A toy robot stands up by swinging its legs down, and rolls on small wheels in its heels as it does so. This part is the rear half of the right leg's shell. Datum: the hip axis, with x outward along the leg, y up when the leg is raised, and depth measured back from the joint between the halves.

- Hip: the body is round, 12 mm radius, and the leg swings down 72° from raised. Raised, the thigh lies in a recess in the body, whose inner wall stands at x = 10.7 from y = 5.6 to 10.6. A drive lever, 7.2 mm wide and 3 thick, lies centred on the joint and has a 2.5 mm hole at x = 29.5.
- Wheel: 20 mm across and 3 wide, at (42.3, −9.6), depth 12.6–15.6. It runs on a loose 2 mm pin that ends at depth 18.
- Front half: 4.6 mm bosses, ending at depth 2.5, for 2.2 × 6.5 mm screws at (15.8, 6.3) and (15.8, −7.4), and a 2.3 mm peg through the lever's hole.
- A toe cap with a 16 mm ankle disc at (42, 0.3) and a 2.4 mm peg at (37.6, 1) goes on outside.
- A knee trim 1.15 mm thick is glued round the leg at x = 21.4–24.3.
- Each wheel carries 0.8 N standing; the toy falls 0.9 m.
- 200,000 a year.

White ABS with 1.6 mm walls makes a light shell that survives falls, and the mould parts at the joint between the halves, with a slide from the heel for the wheel's slot. The thigh is 12 mm deep and the boot 19.4, which gives the wheel room near the outside, where it steadies the toy most.

The wheel's slot is 3.4 mm wide and opens at the heel. The wheel drops in, and the pin then slides into a blind 2.12 mm socket with 0.3 mm to spare at each end, 0.6 mm of end play in all. Once the halves are closed, neither can come out, so nothing is pressed or glued there. The heel is rounded so that the wheel stands about 0.8 mm proud and meets the floor first.

Two screw tubes hold the thigh. Further down, a socket takes the front half's peg, and its face at depth 1.5 bears on the lever. The hip end is hollowed to 12.5 mm radius, 0.5 clear of the body. A round recess and a small hole locate the toe cap, and a stepped band leaves room for the knee trim.

The part in build123d (millimetres):

```python
"""Right leg rear, about the hip axis (Z), with the joint between the halves at z = 0.

The functions draw it with +X outward along the leg; the last line mirrors it, so that in the result outward is -X.
Up is +Y, and depth runs toward -Z.
"""

from functools import cache
from math import atan2, cos, degrees, hypot, radians, sin, tan
from build123d import *

FRONT, REAR = 1, -1
WALL = 1.6  # shells
RIB = 1.2  # walls of screw tubes, floor of the ankle recess and step for the knee trim
PLATE = 1.4  # floors and flat plates
LINING = 0.5  # ribs and bosses run out this far under the skin
DRAFT, PIN_DRAFT, NOTCH_DRAFT = 1.0, 0.6, 3.0
GAP = 0.1  # between mouldings that lie in each other
PILOT, CLEAR, BOSS, POCKET = 1.8, 2.5, 4.6, 4.8
CUP = 1.0  # a boss sits this deep in the screw tube that meets it
PIN_RUN = 2.12
HIP, HIP_SWING = (22.5, 33), 72  # the legs swing down by this angle
HIP_R = 12
LEVER = 3  # thickness of the drive lever
THIGH_RECESS = [(34.3, 34.6), (42, 34.6), (42, 49.6), (33.2, 43.6), (33.2, 38.6)]  # the body's recess for the raised thigh; like HIP, measured from the toy's middle and the floor
LIMB_JOINT_Z = -LEVER / 2 - CUP
THIGH = [(7, -12.9), (21, -12.2), (21.2, 9.6), (13.4, 11.9), (7, 7.6)]
BOOT = [(24.4, -11.6), (49.1, -22.4), (54.4, 3), (47, 18.8), (24.4, 10.6)]
TOE_EDGE = [(39.8, 20), (42.6, 6), (48.6, -3.4), (60, -4.6), (66, 28), (41, 30)]  # where the toe meets the boot
THIGH_DEPTH = 12
BOOT_DEPTH = 19.4
THIGH_FLAT = THIGH_RECESS[-1][0] + 0.5 - HIP[0]  # clears the wall of the recess
KNEE_Y = -0.9
KNEE_HALF = (9.6, 10.4)
ANKLE = (42, 0.3)
ANKLE_R = 8
ANKLE_PEG = (37.6, 1)
SHIN_PEG = (29.5, 0)
DOWEL = 2.4
LEG_SCREWS = [(15.8, 6.3), (15.8, -7.4)]
HIP_LEVER_HALF = 3.6  # half width
WHEEL, WHEEL_R, WHEEL_Z, WHEEL_WIDTH, WHEEL_PIN = (42.3, -9.6), 10, 12.6, 3, 36  # two wheels on one pin in each heel


def slope(angle):
    return tan(radians(angle))


def around(centre, radius, angle):
    return centre[0] + radius * cos(radians(angle)), centre[1] + radius * sin(radians(angle))


def each(value, count):
    return list(value) if isinstance(value, (list, tuple)) else [value] * count


def inset(points, by):
    """An anticlockwise polygon with each side moved inward."""
    count = len(points)
    sides = []
    for k, shift in enumerate(each(by, count)):
        (x0, y0), (x1, y1) = points[k], points[(k + 1) % count]
        length = hypot(x1 - x0, y1 - y0)
        a, b = (y0 - y1) / length, (x1 - x0) / length
        sides.append((a, b, a * x0 + b * y0 + shift))
    return [((c * e - b * f) / (a * e - b * d), (a * f - c * d) / (a * e - b * d)) for (a, b, c), (d, e, f) in zip(sides[-1:] + sides, sides)]


def rounded(points, radii, z=0):
    """The wire of a polygon with round corners at height z."""
    corners = [Vector(*p, z) for p in points]
    arcs = []
    for k, radius in enumerate(each(radii, len(corners))):
        here = corners[k]
        back, on = corners[k - 1] - here, corners[(k + 1) % len(corners)] - here
        reach = min(radius / slope(back.get_angle(on) / 2), 0.48 * back.length, 0.48 * on.length)
        arcs.append(Edge.make_tangent_arc(here + back.normalized() * reach, -back, here + on.normalized() * reach))
    return Wire([edge for arc, after in zip(arcs, arcs[1:] + arcs) for edge in (arc, Edge.make_line(arc @ 1, after @ 0))])


def stadium(start, end, r, z=0):
    """The wire of a slot with round ends at height z."""
    way = degrees(atan2(end[1] - start[1], end[0] - start[0]))
    a, b = (Edge.make_three_point_arc(*((*around(at, r, way + turn + k), z) for k in (-90, 0, 90))) for at, turn in ((end, 0), (start, 180)))
    return Wire([a, Edge.make_line(a @ 1, b @ 0), b, Edge.make_line(b @ 1, a @ 0)])


def prism(points, root, tip, draft=DRAFT, corner=0):
    """A polygon, given at the tip, that widens toward its root."""
    grow = abs(tip - root) * slope(draft)
    levels = [(inset(points, -grow), root, grow), (points, tip, 0)]
    if corner:
        return Solid.make_loft([rounded(p, [r + more for r in each(corner, len(p))], z) for p, z, more in levels], ruled=True)
    return Solid.make_loft([Wire.make_polygon([(*q, z) for q in p]) for p, z, _ in levels], ruled=True)


def oblong(x0, x1, y0, y1):
    (x0, x1), (y0, y1) = sorted((x0, x1)), sorted((y0, y1))
    return [(x0, y0), (x1, y0), (x1, y1), (x0, y1)]


def slab(x0, x1, y0, y1, root, tip, draft=DRAFT, corner=0):
    return prism(oblong(x0, x1, y0, y1), root, tip, draft, corner)


def block(x0, x1, y0, y1, z0, z1):
    return Solid.make_box(abs(x1 - x0), abs(y1 - y0), abs(z1 - z0), Plane((min(x0, x1), min(y0, y1), min(z0, z1))))


def post(at, root, tip, d, draft=PIN_DRAFT):
    """A boss or a core pin along Z, d across at its tip."""
    base, length = Plane((*at, root), x_dir=(1, 0, 0), z_dir=(0, 0, tip - root)), abs(tip - root)
    return Solid.make_cone(d / 2 + length * slope(draft), d / 2, length, base) if draft else Solid.make_cylinder(d / 2, length, base)


def turned(profile):
    """A solid about Z from its half section of (radius, z)."""
    return Solid.revolve(Face(Wire.make_polygon([(r, 0, z) for r, z in profile])), 360, Axis.Z)


def facing(solid, way):
    return solid if way == FRONT else solid.mirror(Plane.XY)


def united(first, *others):
    return first.fuse(*others).solid()


def pad(points, depth, rounds, corners, t=0):
    """Half of a cushion on a polygon: its sides curve in by rounds to a flat top. t gives the room inside a wall."""
    count, sections = len(points), []
    for step in range(7):
        turn = radians(step * 14.5)
        z = (depth - t) * sin(turn) / sin(radians(87))
        ins = [t + z * slope(2) + max(r - t / 2, r / 3) * (1 - cos(turn)) for r in each(rounds, count)]
        radii = [max(r - (ins[k] + ins[k - 1]) / 2, min(r, 1.5) - t / 2) for k, r in enumerate(each(corners, count))]
        sections.append(rounded(inset(points, ins), radii, z))
    return Solid.make_loft(sections)


def lining(skin, way):
    """The room that ribs and bosses may fill: all under the skin, and all beyond the seam."""
    return united(skin(way, LINING), block(-90, 90, -60, 190, 0, -way * 45))


def screw_boss(at, joint, root):
    return post(at, root, joint, BOSS)


def pilot(at, mouth, bottom):
    return post(at, mouth, bottom, PILOT - 2 * abs(bottom - mouth) * slope(PIN_DRAFT))


def screw_tube(at, joint, root):
    return post(at, root, joint + CUP, POCKET + 2 * RIB, DRAFT)


def screw_pocket(at, joint, root, t=0):
    """The well that a screw is driven down, from the rear."""
    return post(at, root, joint - PLATE + t, POCKET + 2 * t, DRAFT)


def screw_way(at, joint, root):
    return [screw_pocket(at, joint, root), post(at, joint + 1, joint - 2, CLEAR, 0), post(at, joint + CUP + 0.01, joint, BOSS + 2 * GAP, 5)]


def socket(at, mouth, bottom, d, lead=0.3):
    """A blind bore with a lead-in."""
    r, step = d / 2, lead if bottom > mouth else -lead
    return Pos(*at) * turned([(0, mouth), (r + lead, mouth), (r, mouth + step), (r, bottom), (0, bottom)])


def knee_band(x0, x1, t):
    """A length of the knee's section; t = 0 is the outside of the trim."""
    high, deep = (size - t for size in KNEE_HALF)
    top = high - deep * slope(2)
    section = Face(rounded([(KNEE_Y - high, -6), (KNEE_Y + high, -6), (KNEE_Y + top, deep), (KNEE_Y - top, deep)], [0.5, 0.5, 5 - t, 5 - t]))
    return Solid.extrude(Plane.YZ.offset(x0) * section, (x1 - x0, 0, 0)).split(Plane.XY).solid()


@cache
def leg_skin(way, t=0):
    thigh = pad(THIGH, THIGH_DEPTH, [2.4, 0.7, 2.4, 2.4, 0.5], [1.6, 2, 2, 3, 1.6], t)
    socket = Rot(0, 0, HIP_SWING) * slab(-30, HIP_R + 0.5 + t, -HIP_R - 0.5 - t, 14 + t, 14, -1, corner=[1, HIP_R + 0.5 + t, 1, 1])
    flat = slab(0, THIGH_FLAT + t, 0, 20, 14, -1)
    boot = pad(BOOT, BOOT_DEPTH, [2.4, 2, 1, 6.5, 8], [2, 9.4, 3, 3, 2], t)
    return facing(united(thigh.cut(socket, flat).solid(), knee_band(18, 31, RIB + t), boot), way)


def limb_shell(skin, way, screws, depth, fittings=()):
    """A hollow half with its screw bosses (front) or screw tubes (rear)."""
    fastening = screw_boss if way == FRONT else screw_tube
    with BuildPart() as shell:
        add(skin(way))
        add(skin(way, WALL), mode=Mode.SUBTRACT)
        add(Part() + [*(fastening(at, LIMB_JOINT_Z, way * 14) for at in screws), *fittings] & lining(skin, way))
        for at in screws:
            add([pilot(at, LIMB_JOINT_Z, depth - WALL)] if way == FRONT else screw_way(at, LIMB_JOINT_Z, -14), mode=Mode.SUBTRACT)
    return shell.part


def toe_room(way, shrink=0):
    return prism(inset(TOE_EDGE, shrink + 1), way * 32, -way * 4, NOTCH_DRAFT)


def leg_notches(way):
    return [slab(10, 15, -HIP_LEVER_HALF - 0.05, HIP_LEVER_HALF + 0.05, -way, way * (LEVER / 2 + GAP), NOTCH_DRAFT), toe_room(way)]


def ankle_recess(way, t=0):
    return post(ANKLE, way * 22, way * (BOOT_DEPTH - WALL - t), 2 * (ANKLE_R + GAP + t), 2)


def wheel_slot(way, reach=14):
    """Opens toward the heel, and grows wider that way; in the sole it runs out at the toe cap."""
    x, y = WHEEL
    low, high = WHEEL_Z - 0.2, WHEEL_Z + WHEEL_WIDTH + 0.2
    layer = Plane.XZ * slab(x - 12, x + 12, way * low, way * high, reach + 12 - y, -y - WHEEL_R - 1, PIN_DRAFT)
    plan = Solid.extrude(Face(stadium(WHEEL, (x, y - reach), WHEEL_R + 0.4, -20)), (0, 0, 40))
    return layer.intersect(united(plan, block(x + 7, x + 11.6, y - reach, y + 6.8, -20, 20))).solid()


def dowel(at, way, shoulder, deep):
    """A post with a peg, or with the socket for it."""
    if way == FRONT:
        return united(post(at, 20, shoulder, 3.6), post(at, shoulder, -shoulder - 3, DOWEL - 0.1))
    return post(at, -20, -shoulder, DOWEL + 2.2).cut(post(at, 0, -deep, DOWEL + 0.2 - 2 * deep * slope(PIN_DRAFT))).solid()


@cache
def leg_shell(way):
    hub = WHEEL_Z + WHEEL_WIDTH + 0.35
    fittings = [post(WHEEL, way * 20, way * hub, BOSS), ankle_recess(way, RIB), dowel(SHIN_PEG, way, LEVER / 2, 15)]
    if way == FRONT:  # webs from the screw bosses to the wall
        fittings += [slab(x - 4.4, x, y - 1.7, y + 1.3, 14, GAP) for x, y in LEG_SCREWS]
    with BuildPart() as shell:
        add(limb_shell(leg_skin, way, LEG_SCREWS, THIGH_DEPTH, fittings))
        add([*leg_notches(way), ankle_recess(way), wheel_slot(way)], mode=Mode.SUBTRACT)
        add([socket(WHEEL, way * hub, way * (WHEEL_PIN / 2 + 0.3), PIN_RUN), post(ANKLE_PEG, way * 20, way * 14, DOWEL + GAP, 0)], mode=Mode.SUBTRACT)
    return shell.part


result = mirror(leg_shell(REAR), Plane.YZ)
```
